A turning edgebanding head of 26 kg, whose cables pass up its axis, hangs under this plate, which rests on top of a vertical slide 25 mm thick and 360 mm wide; from the slide's front face and middle, the head's axis lies at 210, 0, an air cylinder's M20 x 1.5 rod that lifts everything with up to 2.7 kN at 35, -110, and two 15 mm brackets below at 165 mm to either side, with M6 threads 90 and 250 mm out. The head's bearing is 165 mm across and takes ten M5 screws on a 148 mm circle, its servo drives it by gears, has a 60 mm pilot and four M5 screws on a 60 mm square, and sits on top, 116 mm to the positive side of the axis, and a mast with three M8 screws, at -40, 30 and 100 mm from the middle, stands against the front, at 330 mm. The tape roller takes 300 N sideways 480 mm below, and 30 are built a year.

The gears mesh properly only if bearing and servo stand 116 mm apart. Both seats are therefore bored in one piece on the mill. The blank is laser-cut from 20 mm 6061-T6, light enough for a part that is lifted, and measures 355 x 360 mm.

The bearing sits in a recess 165.1 mm wide and 3 mm deep on the underside. That leaves 17 mm of metal for the M5 threads. A 128 mm hole inside it lets the head's cables through, and the servo's pilot bore goes right through the plate.

The roller's side force tilts the bearing with 300 x 0.48 = 144 Nm. The plate passes this to the two brackets, to which it is screwed from above, and to the slide, with three M8 screws.

The lift rod screws into an M20 x 1.5 hole close to the slide, where its force bends the plate least. At 20 mm, the front edge is also thick enough for the mast's M8 threads.

The part in build123d (millimetres):

```python
"""Shelf, as it lies in the machine with z up: the slide's front face is x = 310, its middle y = 0, and its top, on which the shelf rests, z = 1509."""

import math
from collections import namedtuple
from build123d import *

UP = (0, 0, 1)
DOWN = (0, 0, -1)
RIGHT = (1, 0, 0)
REAR = (0, 1, 0)
SIDES = (-1, 1)
PITCH = {3: 0.5, 4: 0.7, 5: 0.8, 6: 1, 8: 1.25, 10: 1.5, 12: 1.75, 16: 2, 20: 2.5}
CLEARANCE = {3: 3.4, 4: 4.5, 5: 5.5, 6: 6.6, 8: 9, 10: 11, 12: 13.5, 16: 17.5}
COUNTERBORE = {4: 8.5, 5: 9.5, 6: 11, 8: 15, 10: 18, 12: 20}
LEAD_IN = 0.5
Servo = namedtuple("Servo", "flange length pilot neck shaft bolt screw")  # pilot, neck and shaft: diameter, reach from the flange
GEAR_SERVO = Servo(76, 220, (60, 18), (30, 28), (16, 60), 30, 5)
SERVO_FLANGE_T = 12
RING_PITCH = 124
RING_D = 165
RING_T = 22
RING_CIRCLES = (97, 148)
RING_RECESS = 3
RING_PLAY = 0.1
Gear = namedtuple("Gear", "module teeth width")
RING_GEAR = Gear(2, 90, 17)
RING_PINION = Gear(2, 26, 17)
RING_CENTRES = RING_GEAR.module * (RING_GEAR.teeth + RING_PINION.teeth) / 2
TOOL_X = 520
C_PLATE_T = 20
EDGER_SLIDE_X, EDGER_SLIDE_HALF, EDGER_SLIDE_Z = (285, 310), 180, (1250, 1509)
SHELF_END = 640
GUSSET_Y = 165
LIFT_AT = (345, -110)
MAST_T = 12
LOW = (Align.CENTER, Align.CENTER, Align.MIN)
HIGH = (Align.CENTER, Align.CENTER, Align.MAX)
CUT = Mode.SUBTRACT


def mid(pair):
    return (pair[0] + pair[1]) / 2


def span(pair):
    return pair[1] - pair[0]


def about(size, middle=0):
    return (middle - size / 2, middle + size / 2)


def ring(radius, count, z=0, start=0, centre=(0, 0)):
    turns = [math.radians(start + 360 * k / count) for k in range(count)]
    return [(centre[0] + radius * math.cos(a), centre[1] + radius * math.sin(a), z) for a in turns]


def corners(dx, dy, z=0, centre=(0, 0)):
    return [(centre[0] + i * dx, centre[1] + j * dy, z) for i in SIDES for j in SIDES]


def facing(point, way, along=None):
    """A place at that point whose z is the given way."""
    return Location(Plane(origin=point, x_dir=along, z_dir=way))


def block(x, y, z, mode=Mode.ADD):
    with Locations((min(x), min(y), min(z))):
        Box(abs(span(x)), abs(span(y)), abs(span(z)), align=Align.MIN, mode=mode)


def pegs(points, way, d, length, mode=Mode.ADD):
    with Locations(*[facing(p, way) for p in points]):
        Cylinder(d / 2, length, align=LOW, mode=mode)


def holes(points, way, d, depth):
    pegs(points, way, d, depth, CUT)


def rod(d, z, at=(0, 0), mode=Mode.ADD):
    pegs([(*at, min(z))], UP, d, abs(span(z)), mode)


def bore(d, z, at=(0, 0)):
    rod(d, z, at, CUT)


def turned(outline, place=Location(), mode=Mode.ADD):
    """An outline of radius and height, revolved about the place's z."""
    with BuildSketch(Plane.XZ) as half:
        Polygon(*outline, align=None)
    add(place * Solid.revolve(half.sketch.face(), 360, Axis.Z), mode=mode)


def seats(points, way, d, depth):
    """Bores for bearings and pilots, each with a lead-in."""
    r = d / 2
    for point in points:
        turned([(0, 0), (r + LEAD_IN, 0), (r, LEAD_IN), (r, depth), (0, depth)], facing(point, way), CUT)


Bolts = namedtuple("Bolts", "size length grip seats sunk kind")


def bolts(size, length, grip, out, points, sunk=0, kind="Screw"):
    return Bolts(size, length, grip, [facing(p, out) for p in points], sunk, kind)


def carried(joint, *places):
    """The joint of a piece, as it lies once the piece is at those places."""
    return joint._replace(seats=[place * seat for place in places for seat in joint.seats])


def clear(*joints):
    for joint in joints:
        with Locations(*joint.seats):
            Cylinder(CLEARANCE[joint.size] / 2, joint.grip, align=LOW, mode=CUT)
        if joint.sunk:
            with Locations(*[seat * Pos(0, 0, joint.grip) for seat in joint.seats]):
                Cylinder(COUNTERBORE[joint.size] / 2, joint.sunk, align=LOW, mode=CUT)


def tap(through, *joints):
    """Threads right through a wall of that thickness."""
    for joint in joints:
        with Locations(*joint.seats):
            Cylinder(joint.size / 2, through, align=HIGH, mode=CUT)


def tap_blind(*joints):
    """Threads two pitches longer than the screws need, drilled three pitches deeper still."""
    for joint in joints:
        r, pitch = joint.size / 2, PITCH[joint.size]
        core, depth = round(joint.size - pitch, 1) / 2, math.ceil(joint.length - joint.grip + 2 * pitch)
        floor = depth + math.ceil(3 * pitch)
        with BuildSketch(Plane.XZ) as half:
            Polygon((0, 0), (0, -floor - 0.36 * core), (core, -floor), (core, -depth), (r, -depth), (r, 0), align=None)
        with Locations(*joint.seats):
            add(Solid.revolve(half.sketch.face(), 360, Axis.Z), mode=CUT)


def servo_bolts(servo, length, packing=0):
    return bolts(servo.screw, length, SERVO_FLANGE_T + packing, DOWN, corners(servo.bolt, servo.bolt, packing))


RING_OUTER_BOLTS = bolts(5, 30, RING_T - 5.4, UP, ring(RING_CIRCLES[1] / 2, 10, 0, 18), 5.4)
RING_PLATE_Z = (RING_RECESS - C_PLATE_T, RING_RECESS)
RING_SERVO_AT = Pos(RING_CENTRES, 0, RING_PLATE_Z[0])
RING_SERVO_BOLTS = carried(servo_bolts(GEAR_SERVO, 25), RING_SERVO_AT)
SHELF_TOP = EDGER_SLIDE_Z[1] + C_PLATE_T
SHELF_BOLTS = bolts(8, 30, 11, UP, [(mid(EDGER_SLIDE_X), y, EDGER_SLIDE_Z[1]) for y in (-60, 0, 60)], 9)
GUSSET_TOP_BOLTS = bolts(6, 30, 13, UP, [(x, 0, EDGER_SLIDE_Z[1]) for x in (400, 560)], 7)
GUSSETS = [Pos(0, side * GUSSET_Y, 0) for side in SIDES]
MAST_BOLTS = bolts(8, 30, MAST_T, RIGHT, [(SHELF_END, y, SHELF_TOP - C_PLATE_T / 2) for y in (-40, 30, 100)])
C2_AT = facing((TOOL_X, 0, EDGER_SLIDE_Z[1] + RING_RECESS), DOWN, REAR)


def ring_seat(place):
    """What a plate needs for the crossed roller bearing and its servo."""
    seats([(place * Pos(0, 0, RING_RECESS)).position], -place.z_axis.direction, RING_D + RING_PLAY, RING_RECESS)
    holes([place.position], -place.z_axis.direction, RING_PITCH + 4, C_PLATE_T)
    seats([(place * RING_SERVO_AT).position], place.z_axis.direction, GEAR_SERVO.pilot[0], C_PLATE_T)
    tap(C_PLATE_T, carried(RING_OUTER_BOLTS, place), carried(RING_SERVO_BOLTS, place))


z = (EDGER_SLIDE_Z[1], SHELF_TOP)
with BuildPart() as p:
    block((EDGER_SLIDE_X[0], SHELF_END), about(2 * EDGER_SLIDE_HALF), z)
    ring_seat(C2_AT)
    bore(20, z, LIFT_AT)
    clear(SHELF_BOLTS, carried(GUSSET_TOP_BOLTS, *GUSSETS))
    tap_blind(MAST_BOLTS)

result = p.part
```
